- Holds motor and gear of a robot's elbow joint.
- Datum: output face and joint axis; depths run inward.
- Output seal: 72 mm outside, 2.5 mm wide, at the mouth.
- Gear: 62 mm pilot, 5 mm long, seated at 41.5 mm; eight M3 screws on a 55 mm circle. Its grease must stay out of the motor.
- Shaft bearing: 32 mm, from 43.5 to 50.5 mm.
- Stator: 60 mm core, from 55.5 to 68.5 mm.
- Rear plate: seat at 75.5 mm, three M2.5 screws on a 66 mm circle.
- Cap: seam at 93.5 mm, tilted 10°, with a 1 mm gap below it for the gasket; three M2.5 screws on a 67 mm circle.
- Upper arm: 64 mm socket, 7.7 mm deep, facing sideways 45 mm from the axis at 52 mm depth; eight M4 cone-point screws 3.8 mm in; 3 mm dowel 29 mm toward the output.
- Wires pass into the arm.
- Load: 55 N m.
- 400 a year.

Gear, bearing and stator must share one axis, while a hollow branch leaves at right angles. One A356 casting does both. It is gravity die cast round a sand core, and the seats are bored afterwards.

A bulkhead 9 mm thick at the gear's seat parts gear from motor. It carries the bearing, and the eight gear threads end blind in it, so no grease gets through them. Their holes are 8.4 mm deep to the drill's point, which leaves 0.6 mm, so the drill's depth must be held. At 55 N m each M3 screw answers for 55 / (8 × 0.0275) = 250 N.

Round most of the stator the barrel is some 10 mm thick, which holds the shrink fit and leads heat out. Behind it the room opens to 72 mm, with three lugs for the cap. A window 30 × 20 mm lets the wires into the branch. On that side the wall round the stator is 8 mm, and only 3 mm behind the window, which overlaps the last 3.5 mm of the core.

The branch ends in a 7.5 mm spigot with a 6 mm wall. Its dimples lie 3.6 mm from the shoulder, 0.2 mm short of the screws, so that tightening pulls the faces together.

The model, in build123d:

```python
"""Elbow housing."""

import math
from dataclasses import dataclass
from functools import cache
from build123d import *

def sin(degrees):
    return math.sin(math.radians(degrees))


def cos(degrees):
    return math.cos(math.radians(degrees))


def tan(degrees):
    return math.tan(math.radians(degrees))


@dataclass(frozen=True)
class Shaft:
    """A hollow motor shaft with its ball bearings and cable tube; radii, the bearings' preload in newtons, and the depth of the gear's seat in the housing."""

    name: str
    bearing: str
    journal: float
    bearing_r: float
    bearing_w: float
    race: float
    end: float
    flat: float
    nose: float
    bore: float
    seat: float
    collar: float
    tube_bearing: str
    tube: float
    way: float
    track: float
    pilot: float
    preload: float
    gear_z: float


@dataclass(frozen=True)
class Module:
    """One joint size. z runs from the housing's output face to the cap, x to the branch; radii, and the force of the clutch's spring in newtons."""

    name: str
    r: float
    length: float
    edge: float
    branch_x: float
    branch_z: float
    rim_z: float
    slant: float
    clock: float
    lug_circle: float
    cap_m: float
    locks: int
    gear: int
    gear_r: float
    gear_circle: float
    gear_screws: int
    cup: float
    cup_l: float
    race: float
    out_circle: float
    out_m: float
    stator: float
    rotor: float
    clutch: float
    shaft: Shaft


WIDE = Shaft("Large", "6804", journal=10, bearing_r=16, bearing_w=7, race=11.9, end=9, flat=8.5, nose=8, bore=6.75, seat=11.5, collar=13,
             tube_bearing="6701", tube=6, way=4.5, track=5.5, pilot=11, preload=150, gear_z=41.5)
SLIM = Shaft("Small", "6803", journal=8.5, bearing_r=13, bearing_w=5, race=9.95, end=7.5, flat=7, nose=6.5, bore=5.6, seat=9.75, collar=11,
             tube_bearing="6700", tube=5, way=4, track=4.75, pilot=9.5, preload=80, gear_z=36.5)
SHOULDER = Module("Shoulder", r=45, length=114, edge=5, branch_x=50, branch_z=56, rim_z=94, slant=10.5, clock=0, lug_circle=38.5, cap_m=3, locks=10,
                  gear=20, gear_r=35, gear_circle=31, gear_screws=12, cup=25.4, cup_l=29, race=24, out_circle=16, out_m=6,
                  stator=34.5, rotor=20.5, clutch=290, shaft=WIDE)
ELBOW = Module("Elbow", r=39, length=112.5, edge=5, branch_x=45, branch_z=52, rim_z=93.5, slant=10, clock=0, lug_circle=33.5, cap_m=2.5, locks=8,
               gear=17, gear_r=31, gear_circle=27.5, gear_screws=8, cup=21.6, cup_l=26.5, race=21, out_circle=15, out_m=5,
               stator=30, rotor=19, clutch=175, shaft=WIDE)
WRIST = Module("Wrist", r=34, length=117, edge=4, branch_x=39.5, branch_z=69, rim_z=90, slant=21.5, clock=-60, lug_circle=28.5, cap_m=2.5, locks=6,
               gear=14, gear_r=27.5, gear_circle=24.5, gear_screws=6, cup=17.8, cup_l=23.5, race=18, out_circle=12.5, out_m=4,
               stator=25, rotor=14.5, clutch=75, shaft=SLIM)
SWELL, BELLY_Z = 1.5, 56  # the barrels bulge
CROTCH = 3  # blend between barrel and branch
LEAD_IN = 0.5
SLIP = 0.02  # play on the radius of a pilot, taken off the shaft
PITCHES = {2: 0.4, 2.5: 0.45, 3: 0.5, 4: 0.7, 5: 0.8, 6: 1, 8: 1.25}
POINT = 140  # carbide drills
SPIGOT_IN = 7
SPIGOT_WALL = 6
SPIGOT_L = 7.5
LOCK_Z = 3.8
DIMPLE_D, DIMPLE_PILOT, DRAW = 4.2, (1.6, 2), 0.2  # each dimple lies by DRAW nearer the shoulder than its screw, whose cone so draws the faces together
DOWEL_D = 3
DOWEL_OUT = 3
DOWEL_MOUTH = 3.6
FRONT_IN = 3
SEAL_END = 4
SEAL_STOP = 0.8
GEAR_M = 3
GEAR_THREAD = 6.3
GEAR_PILOT_Z = -5
LIP_Z, JOURNAL_Z, WALL_Z = 0.8, 2, 9  # bulkhead
STACK_Z = 14
SEAT_Z = 34
BEARING_LIP = 1.5
ROOM_IN, LUG_BLEND, LUG_THREAD = 3, 8.5, 6.5
WINDOW_W, WINDOW_WALL = 30, 3  # cable window to the branch, and the wall that it leaves round the stator
WINDOWS = {SHOULDER: (68, 88), ELBOW: (65, 85), WRIST: (72, 89)}  # its sill and lintel, from the housing's face
PLATE_M = 2.5
PLATE_THREAD = 6
PLATE_SCREWS = (75, 195, 315)
GASKET_GAP = 1
ON_FLOOR = (Align.CENTER, Align.CENTER, Align.MIN)


def polar(r, angle, z=0):
    return Vector(r * cos(angle), r * sin(angle), z)


def spaced(count, start=0):
    return [start + 360 * k / count for k in range(count)]


def circle_of(r, angles, z=0, flip=False):
    """Places on a circle, each with its x outward and its z up, or down if flipped."""
    return [Rot(0, 0, a) * Pos(r, 0, z) * Rot(180 * flip, 0, 0) for a in angles]


def radial(r, angles, z=0):
    """Places round a cylinder, each with its z outward."""
    return [Rot(0, 0, a) * Pos(r, 0, z) * Rot(0, 90, 0) for a in angles]


def broken(points):
    """An outline of (r, z) corners; a third number chamfers that corner."""
    out = []
    for before, here, after in zip(points[-1:] + points[:-1], points, points[1:] + points[:1]):
        if len(here) == 2:
            out.append(here)
            continue
        for other in (before, after):
            share = here[2] / math.dist(here[:2], other[:2])
            out.append((here[0] + (other[0] - here[0]) * share, here[1] + (other[1] - here[1]) * share))
    return out


def section(points):
    """The half section of a round piece."""
    with BuildSketch(Plane.XZ) as sketch:
        Polygon(*broken(points), align=None)
    return sketch.sketch


def turned(points):
    with BuildPart() as part:
        revolve(section(points))
    return part.part


def tap_drill(m):
    return round(m - PITCHES[m], 2)


def drill_depth(m, thread):
    """A blind hole is drilled past its thread."""
    return round(thread + 3.2 * PITCHES[m], 1)


def drilled(d, depth):
    return turned([(0, 0), (d / 2, 0), (d / 2, -depth), (0, -depth - d / 2 / tan(POINT / 2))])


def tapped(m, thread):
    """A blind tapped hole, down from z = 0."""
    core, deep = tap_drill(m) / 2, drill_depth(m, thread)
    return turned([(0, 0), (m / 2, 0), (m / 2, -thread), (core, -thread), (core, -deep), (0, -deep - core / tan(POINT / 2))])


def spigot_r(j):
    return j.r - SPIGOT_IN


def hollow_r(j):
    return spigot_r(j) - SPIGOT_WALL


def lock_places(j, r, z=LOCK_Z):
    return radial(r, spaced(j.locks, 180 / j.locks), z)


def dimples(j):
    return lock_places(j, spigot_r(j) - SLIP, LOCK_Z - DRAW)


def countersink(d):
    return turned([(0, 0), (d / 2, 0), (0, -d / 2)])


def dowel_place(j, z):
    return Pos(SPIGOT_WALL / 2 - spigot_r(j), 0, z)


def spigot(j):
    """The male half of a coupling, standing on its shoulder."""
    with BuildPart() as part:
        revolve(section([(0, 0), (spigot_r(j) - SLIP, 0), (spigot_r(j) - SLIP, SPIGOT_L, LEAD_IN), (0, SPIGOT_L)]))
        with Locations(dimples(j)):
            add([countersink(DIMPLE_D), drilled(*DIMPLE_PILOT)], mode=Mode.SUBTRACT)
        with Locations(dowel_place(j, SPIGOT_L)):
            add([countersink(DOWEL_MOUTH), drilled(DOWEL_D + 2 * SLIP, DOWEL_OUT + 2)], mode=Mode.SUBTRACT)
    return part.part


def barrel_r(j, z):
    return j.r + SWELL * (1 - (z / BELLY_Z - 1) ** 2)


def barrel(j, z0, z1, edge=0, wall=0):
    """Half section of a barrel, with a round edge at its top."""
    with BuildSketch(Plane.XZ) as sketch:
        with BuildLine():
            side = ThreePointArc(*[(barrel_r(j, z) - wall, z) for z in (z0, (z0 + z1) / 2, z1)])
            Polyline(side @ 1, (0, z1), (0, z0), side @ 0)
        make_face()
        if edge:
            fillet(sketch.vertices().group_by(Axis.Y)[-1].sort_by(Axis.X)[-1], edge)
    return sketch.sketch


def branch(j):
    return Location(Plane((j.branch_x, 0, j.branch_z), x_dir=(0, 0, 1), z_dir=(1, 0, 0)))


def rim(j, lift=0):
    """The slanted plane between housing and cap."""
    return Plane((0, 0, j.rim_z), x_dir=(cos(j.slant), 0, sin(j.slant)), z_dir=(-sin(j.slant), 0, cos(j.slant))).offset(lift)


def room_r(j):
    return j.r - ROOM_IN


def front_r(j):
    return j.r - FRONT_IN


def gear_seat(j):
    return Pos(0, 0, j.shaft.gear_z)


def rear_frame(j):
    """The gear's seat, turned as the lugs."""
    return gear_seat(j) * Rot(0, 0, j.clock)


def lug_r(j):
    return j.cap_m + 0.6


def lugs(j):
    """The middle of the spot face on each of the three lugs that carry the cap."""
    spots = [polar(j.lug_circle, a) for a in spaced(3, j.clock)]
    return [Vector(p.X, p.Y, round(j.rim_z + (p.X - lug_r(j)) * tan(j.slant) - 1.5, 1)) for p in spots]


def plate_screws(j, z):
    return circle_of(j.lug_circle - 0.5, PLATE_SCREWS, z)


def gear_screws(j, z):
    return circle_of(j.gear_circle, spaced(j.gear_screws), z, flip=True)


def lobed(j, inset=0):
    """The room behind the motor: a circle with three lugs blended into it."""
    outer, reach = room_r(j) - inset, room_r(j) - LUG_BLEND
    half = math.degrees(math.acos((reach**2 + j.lug_circle**2 - (LUG_BLEND + lug_r(j)) ** 2) / (2 * reach * j.lug_circle)))
    with BuildSketch() as sketch:
        with BuildLine():
            for at in spaced(3):
                tip, centres = polar(j.lug_circle, at), [polar(reach, at + way * half) for way in (-1, 1)]
                roots = [tip + (c - tip).normalized() * (lug_r(j) + inset) for c in centres]
                RadiusArc(polar(outer, at - half), roots[0], inset - LUG_BLEND)
                ThreePointArc(roots[0], polar(j.lug_circle - lug_r(j) - inset, at), roots[1])
                RadiusArc(roots[1], polar(outer, at + half), inset - LUG_BLEND)
                ThreePointArc(polar(outer, at + half), polar(outer, at + 60), polar(outer, at + 120 - half))
        make_face()
    return sketch.sketch


@cache
def housing_skin(j):
    with BuildPart() as skin:
        revolve(barrel(j, 0, j.length))
        add(Rot(0, 0, 180) * skin.part, mode=Mode.REPLACE)
        with BuildSketch(Plane(branch(j))):
            Circle(j.r)
        extrude(amount=-j.branch_x)
        fillet([e for e in skin.edges() if e.geom_type == GeomType.BSPLINE], CROTCH)
    return skin.part


def branch_hollow(j):
    """The cored room in the branch, and its window into the room behind the motor."""
    sill, lintel = WINDOWS[j]
    with BuildPart() as hollow:
        with BuildSketch(Plane(branch(j)).offset(SPIGOT_L)):
            Circle(hollow_r(j))
        extrude(amount=-j.branch_x)
        Cylinder(j.r - 1, j.length, align=ON_FLOOR, mode=Mode.SUBTRACT)
        with BuildSketch(Plane.YZ.offset(j.r + 1)):
            with Locations((0, (sill + lintel) / 2)):
                RectangleRounded(WINDOW_W, lintel - sill, 6)
        extrude(amount=-j.r / 2)
        Cylinder(j.stator + WINDOW_WALL, j.shaft.gear_z + SEAT_Z + 1.5, align=ON_FLOOR, mode=Mode.SUBTRACT)
    return hollow.part


def housing_bores(j):
    """Seal seat and front room; then gear seat, bulkhead, bearing seat and stator seat."""
    s, room = j.shaft, front_r(j) - SEAL_STOP
    seats = [(room, GEAR_PILOT_Z), (j.gear_r, GEAR_PILOT_Z, LEAD_IN), (j.gear_r, 0), (j.cup + 0.6, 0), (j.cup + 0.6, LIP_Z),
             (s.bearing_r - BEARING_LIP, LIP_Z), (s.bearing_r - BEARING_LIP, JOURNAL_Z), (s.bearing_r, JOURNAL_Z), (s.bearing_r, WALL_Z, LEAD_IN),
             (j.stator - 1, WALL_Z), (j.stator - 1, STACK_Z), (j.stator, STACK_Z), (j.stator, SEAT_Z - 0.3), (j.stator + 0.3, SEAT_Z), (0, SEAT_Z)]
    return [(0, 0), (front_r(j) + LEAD_IN, 0), (front_r(j), LEAD_IN), (front_r(j), SEAL_END), (room, SEAL_END), *((r, s.gear_z + z, *edge) for r, z, *edge in seats)]


@cache
def housing(j):
    with BuildPart() as part:
        add(housing_skin(j))
        split(bisect_by=rim(j, -GASKET_GAP), keep=Keep.BOTTOM)
        with Locations(branch(j)):
            add(spigot(j))
        revolve(section(housing_bores(j)), mode=Mode.SUBTRACT)
        extrude(rear_frame(j) * Pos(0, 0, SEAT_Z) * lobed(j), j.length, mode=Mode.SUBTRACT)
        add(branch_hollow(j), mode=Mode.SUBTRACT)
        with Locations(gear_screws(j, j.shaft.gear_z)):
            add(tapped(GEAR_M, GEAR_THREAD), mode=Mode.SUBTRACT)
        with Locations([rear_frame(j) * seat for seat in plate_screws(j, SEAT_Z)]):
            add(tapped(PLATE_M, PLATE_THREAD), mode=Mode.SUBTRACT)
        with Locations(lugs(j)):
            Cylinder(lug_r(j) + 0.1, 10, align=ON_FLOOR, mode=Mode.SUBTRACT)
            add(tapped(j.cap_m, LUG_THREAD), mode=Mode.SUBTRACT)
    return part.part


result = housing(ELBOW)
```
